- Visible face of a cam lock's turning plug. It hides the cast metal, takes the wear of the key and leads its point into the slot.
- Datum: the door's front face, on the plug's axis.
- Plug head: 13.3 mm across, front 2.9 mm ahead of the datum. From 1.8 to 1.1 mm ahead it narrows to 12.9 mm. Its front can be hollowed to suit this part.
- Around it: a fixed recess, 14.7 mm wide at its mouth and 14.6 mm at its floor, 0.8 mm ahead of the datum. The part turns in it without touching.
- Face no more than 3.6 mm ahead of the datum.
- Key blade: 8.7 × 2.2 mm, in a keyway 8.9 × 2.6 mm.
- Touched daily by hands and keys, indoors. 200,000 a year.

Keys scratch the face every day, and plating would wear through. A thin skin of stainless 304 needs none. It is 0.4 mm strip, blanked, drawn and dished in press tools.

The outside is 14.1 mm, which leaves 0.3 mm all round in the recess. The face stands 3.3 mm ahead of the datum. A round dish, about 6 mm wide and 1.1 mm deep, catches the key's point and slides it to the middle. The slot is 9.0 × 2.6 mm, a little longer than the keyway, so the key is guided by the plug and not by a thin edge. It is pierced after dishing, since forming would distort it.

The rim has a 1.1 mm radius. The skirt is crimped 0.2 mm inward behind the plug's head, so there is no fastener. Only the crimp's grip keeps the slot in line with the keyway.

The model, in OpenSCAD:

```openscad
/* Cap. */

$fn = 96;

CAP_D = 14.1;
CAP_T = 0.4;
CAP_R = 1.1;
FACE_Z = -3.3;
DISH_D = 6;
DISH_DEPTH = 1.1;
DISH_BLEND = 0.4;
CAP_SLOT_W = 2.6;
CAP_SLOT_H = 9;
CAP_SLOT_R = 0.3;
CRIMP_Z = -1.8;
CRIMP_L = 0.7;
CRIMP_IN = 0.2;

eps = 0.01;
steps = 24; // segments per arc of the section

ball = (pow(DISH_D, 2) / 4 + pow(DISH_DEPTH, 2)) / (2 * DISH_DEPTH);
ball_z = FACE_Z + DISH_DEPTH - ball;

// The blend's centre, from which it touches both the dish and the face
blend_r = CAP_T + DISH_BLEND;
blend_z = FACE_Z + blend_r;
blend_x = sqrt(pow(ball + blend_r, 2) - pow(blend_z - ball_z, 2));
blend_a = atan2(blend_z - ball_z, blend_x);

// Points of an arc from angle a0 to a1, without its first point
function arc(c, r, a0, a1) = [
    for (i = [1:steps])
        let (a = a0 + (a1 - a0) * i / steps)
        c + r * [cos(a), sin(a)]
];

// The cap's outer skin (inset 0) or inner skin (inset CAP_T), from the axis to the crimp's end
function cap_skin(inset) =
    let (r = CAP_D / 2 - inset, z = FACE_Z + inset, end = CRIMP_Z + CRIMP_L)
    concat(
        [[0, ball_z + ball + inset]],
        arc([0, ball_z], ball + inset, 90, blend_a),
        arc([blend_x, blend_z], blend_r - inset, 180 + blend_a, 270),
        [[CAP_D / 2 - CAP_R, z]],
        arc([CAP_D / 2 - CAP_R, FACE_Z + CAP_R], CAP_R - inset, 270, 360),
        [[r, CRIMP_Z], [r - CRIMP_IN, end]]
    );

module shell() {
    outer = cap_skin(0);
    inner = cap_skin(CAP_T);
    rotate_extrude()
        polygon(concat(outer, [for (i = [len(inner) - 1:-1:0]) inner[i]]));
}

module slot() {
    translate([0, 0, FACE_Z - eps])
        linear_extrude(height = eps - FACE_Z)
            offset(r = CAP_SLOT_R)
                square([CAP_SLOT_W - 2 * CAP_SLOT_R, CAP_SLOT_H - 2 * CAP_SLOT_R], center = true);
}

difference() {
    shell();
    slot();
}
```
